A robot lifts sheets up to 2.5 m long with a ladder-shaped suction beam. This part forms each of its two long sides. Positions are from its middle.

- Eight cross members, 45 mm wide, join the two sides at ±170, ±445, ±720 and ±1,037.5 mm. Each has an M12 thread in the centre of its end face.
- A plate on top carries the beam, with pairs of M8 screws at ±120 mm.
- Cup brackets hang underneath, each on two M8 screws 24 mm apart. Customers must be able to move them along.
- Load: a sheet of 75 kg shared by both sides, held only at the plate, with quick starts and stops.
- The whole gripper should weigh about 40 kg.
- Two in each robot, 600 a year.

Brackets that move along call for slots, and the weight calls for aluminium. Slotted profile of 6063-T6 gives both, with no tooling of our own: it is sawn to length, drilled and anodised.

The section is 45 × 60 mm, set upright. Each end reaches far beyond the plate, so bending counts, and upright the outline is about 1.8 times as stiff as lying flat. The lower slot takes the nuts of the brackets, the upper one those of the plate.

The length of 2,120 mm brings the ends flush with the outer cross members. Each member is held by a bolt whose head lies in the inner slot. Eight 12 mm holes drilled across the rail let a hexagon key reach these heads from outside, so the joints need no angle brackets.

The model, in FreeCAD:

```python
"""Rail."""

import FreeCAD as App
import Part
from FreeCAD import Vector

X, Y, Z = Vector(1, 0, 0), Vector(0, 1, 0), Vector(0, 0, 1)
TAP_DRILL = {12: 10.2}
PROFILE_W, PROFILE_H, SLOT_W, SLOT_LIP, SLOT_DEPTH = 45, 60, 10, 4.5, 13  # slot 10 of the 45 series
RAIL_L = 2120
HALF_STATIONS = (170, 445, 720, (RAIL_L - PROFILE_W) / 2)
STATIONS = [side * x for side in (-1, 1) for x in HALF_STATIONS]


def profile_section():
    """Outline and voids of the slotted profile."""
    half_slot = [(0, SLOT_W / 2), (SLOT_LIP, SLOT_W / 2), (SLOT_LIP, 10), (9.5, 10), (SLOT_DEPTH, 6)]
    slot = [(deep, -wide) for deep, wide in half_slot] + half_slot[::-1]
    corners = []
    for k, (out, along) in enumerate([(PROFILE_W / 2, PROFILE_H / 2), (PROFILE_H / 2, PROFILE_W / 2)] * 2):
        side = [(out, 1.5 - along), *[(out - deep, wide) for deep, wide in slot], (out, along - 1.5)]
        turn = App.Rotation(Z, 90 * k)
        for u, v in side:
            p = turn.multVec(Vector(u, v, 0))
            corners.append((round(p.x, 3), round(p.y, 3)))
    void = [(20.5, 12), (20.5, 28), (12, 28), (12, 19.5), (7, 15), (1, 15), (1, 9), (8, 9), (11, 12)]
    return corners, [[(sy * y, sz * z) for y, z in void] for sy in (1, -1) for sz in (1, -1)]


def bar(corners, length):
    """A prism along X, centred on the origin, from corners (y, z)."""
    points = [Vector(-length / 2, y, z) for y, z in corners]
    return Part.Face(Part.makePolygon(points + points[:1])).extrude(X * length)


length = RAIL_L

corners, voids = profile_section()
part = bar(corners, length)
core = Part.makeCylinder(TAP_DRILL[12] / 2, length, Vector(-length / 2, 0, 0), X)
part = part.cut([bar(void, length) for void in voids] + [core])

# key holes for the central bolts
key_holes = [Part.makeCylinder(12 / 2, PROFILE_W + 2, Vector(x, -PROFILE_W / 2 - 1, 0), Y) for x in STATIONS]
part = part.cut(key_holes)

result = part
Part.show(result)
```
